Job: one of four supports that hold a toy tank's deck frame above its studded body.

Datum: the middle of the underside.
- Below: a plate with two studs, 4.82 mm across and 1.7 mm high, at x = ±4 mm.
- Above: the frame's flat underside at 9.6 mm, with a 4.8 mm hole over the datum. The hole is 7.8 mm deep, with a recess 6.2 mm across and 0.8 mm deep at its mouth. Its upper half must stay free.
- Across: a cross axle along y, 4.75 mm over the tips with 1.84 mm arms, at 5.8 mm height and 4 mm to one side. It lies on the left in two of the supports and on the right in the others.
- Neighbouring blocks keep to an 8 mm grid; two cells by one are free.
- Load: 50 N down, if a child leans over one support.
- 200,000 a year, joined by hand.

A block of 15.8 x 7.8 mm fills its two cells and stands 9.6 mm high. Even with all 50 N on it the pressure is below 2 MPa, so strength decides little and ABS, moulded, is the plain choice.

The axle lies to the left in some places and to the right in others. I put a cross hole on both sides, so the child can set the brick either way round. The two holes also do part of the coring: they leave 1.4 mm of plastic above and below their tips, where a solid block would sink. Two slides meet in the middle of each. Between the holes, under a solid peg, the plastic would still be about 5 mm thick; it would sink there and could pull the peg under size. So a round core 2 mm across and 6 mm deep goes in from the peg's tip, and one 1.6 mm across and 4 mm deep from the middle of the underside. The peg keeps a wall of 1.2 mm at its flats, and 0.8 mm stays between the lower core and each stud's cell. The thickest plastic left is about 3.4 mm, between the two holes; it may still sink a little on the brick's long sides, where nothing has to fit.

On top stands a peg that reaches 3.9 mm into the frame, half its thickness. It is a square with rounded corners and touches the round hole only along those four lines, 0.02 mm tight, so it presses in by hand. A short shoulder at its root sits inside the recess, and the frame rests on the brick's flat top. Underneath, two square cells 2 mm deep take the studs.

The model, in CadQuery:

```python
"""Pedestal brick. 1 by 2, with two cross holes and a lobed peg for a pin hole."""

import math
import cadquery as cq

PITCH = 8
HALF = PITCH / 2
SEAM = 0.1  # each element stays this far inside its grid cell
THICK = PITCH - 2 * SEAM  # a beam, along its holes
HOLE = 4.8
CLUTCH = 0.02
STUD, SOCKET_DEEP = HOLE + CLUTCH, 2
BRICK = 9.6
BRICK_HOLE = 5.8  # a brick's cross hole above its underside
AXLE = 4.75
ARM, CROSS, CROSS_RIB = 1.88, HOLE, 0.4  # a cross hole's arms and tips run clear; a rib in each tip grips the axle
STRAIGHT = 2.9  # length of a seat that grips without draft
DRAFT, DEEP_DRAFT = 1, 0.7  # walls that look upright lean by so many degrees
PEG_CORE, FOOT_CORE = (2, 6), (1.6, 4)  # width and depth of the cores from the peg's tip and from the underside


def lean(depth, degrees=DRAFT):
    """How far a drafted wall of that depth leans."""
    return depth * math.tan(math.radians(degrees))


def turned(*points):
    """A body of revolution about z through (radius, z) points."""
    return cq.Workplane("XZ").polyline(points).close().revolve(360, (0, 0), (0, 1))


def cross(plane, arm, tips):
    """The outline of a cross with round tips, drawn on a workplane."""
    h, r = arm / 2, tips / 2
    e = math.sqrt(r**2 - h**2)
    return (
        plane.moveTo(e, -h)
        .threePointArc((r, 0), (e, h))
        .lineTo(h, h)
        .lineTo(h, e)
        .threePointArc((0, r), (-h, e))
        .lineTo(-h, h)
        .lineTo(-e, h)
        .threePointArc((-r, 0), (-e, -h))
        .lineTo(-h, -h)
        .lineTo(-h, -e)
        .threePointArc((0, -r), (h, -e))
        .lineTo(h, -h)
        .close()
    )


def cross_seat(tight=CLUTCH):
    """It touches an axle only along the middle of each tip, so that a child can push it on and pull it off."""
    clear = cross(cq.Workplane("XZ"), ARM, CROSS).extrude(HALF, both=True)
    ribs = cross(cq.Workplane("XZ"), CROSS_RIB, PITCH).extrude(HALF, both=True)
    grip = cross(cq.Workplane("XZ"), ARM, AXLE - tight).extrude(HALF, both=True)
    return clear.cut(ribs).union(grip)


def cross_hole(tight=CLUTCH):
    """A cross hole along y through one pitch: a drafted lead-in at each end, and the seat."""
    depth = HALF - STRAIGHT
    ease = 2 * lean(depth) + 0.06
    mouth = cross(cq.Workplane("XZ").workplane(offset=HALF), ARM + ease, CROSS + ease)
    lead_in = cross(mouth.workplane(offset=-depth), ARM + 0.06, CROSS + 0.06).loft(ruled=True)
    return cross_seat(tight).union(lead_in).union(lead_in.mirror("XZ"))


def lobed_peg(hole, long):
    """A peg from z = 0 up that touches a round hole only along its four rounded corners."""
    r, lobe = (hole + CLUTCH) / 2, 1.6
    side = 2 * lobe + (r - lobe) * math.sqrt(2)
    return (
        cq.Workplane("XY")
        .rect(side, side)
        .extrude(long)
        .edges("|Z")
        .fillet(lobe)
        .faces(">Z")
        .edges()
        .chamfer(0.3)
        .rotate((0, 0, 0), (0, 0, 1), 45)
    )


def row(count):
    """Places on the grid along x, centred."""
    return [(PITCH * (k - (count - 1) / 2), 0) for k in range(count)]


part = cq.Workplane("XY").rect(2 * PITCH - 2 * SEAM, PITCH - 2 * SEAM).extrude(BRICK, taper=DEEP_DRAFT)

# one square cell a stud; each stud touches flat walls along four lines
part = part.cut(cq.Workplane("XY").pushPoints(row(2)).rect(HOLE, HOLE).extrude(SOCKET_DEEP))

collar = turned((0, 0), (STUD / 2 + 0.3, 0), (STUD / 2 + 0.1, 0.8), (0, 0.8))
part = part.union(collar.translate((0, 0, BRICK)))
part = part.union(lobed_peg(HOLE, THICK / 2).translate((0, 0, BRICK)))

for x, _ in row(2):
    part = part.cut(cross_hole().translate((x, 0, BRICK_HOLE)))

# they keep the peg and the middle from sinking
for (d, deep), mouth, way in ((PEG_CORE, BRICK + THICK / 2, -1), (FOOT_CORE, 0, 1)):
    end = mouth + way * deep
    part = part.cut(turned((0, mouth), (d / 2, mouth), (d / 2 - lean(deep), end), (0, end)))

result = part
```
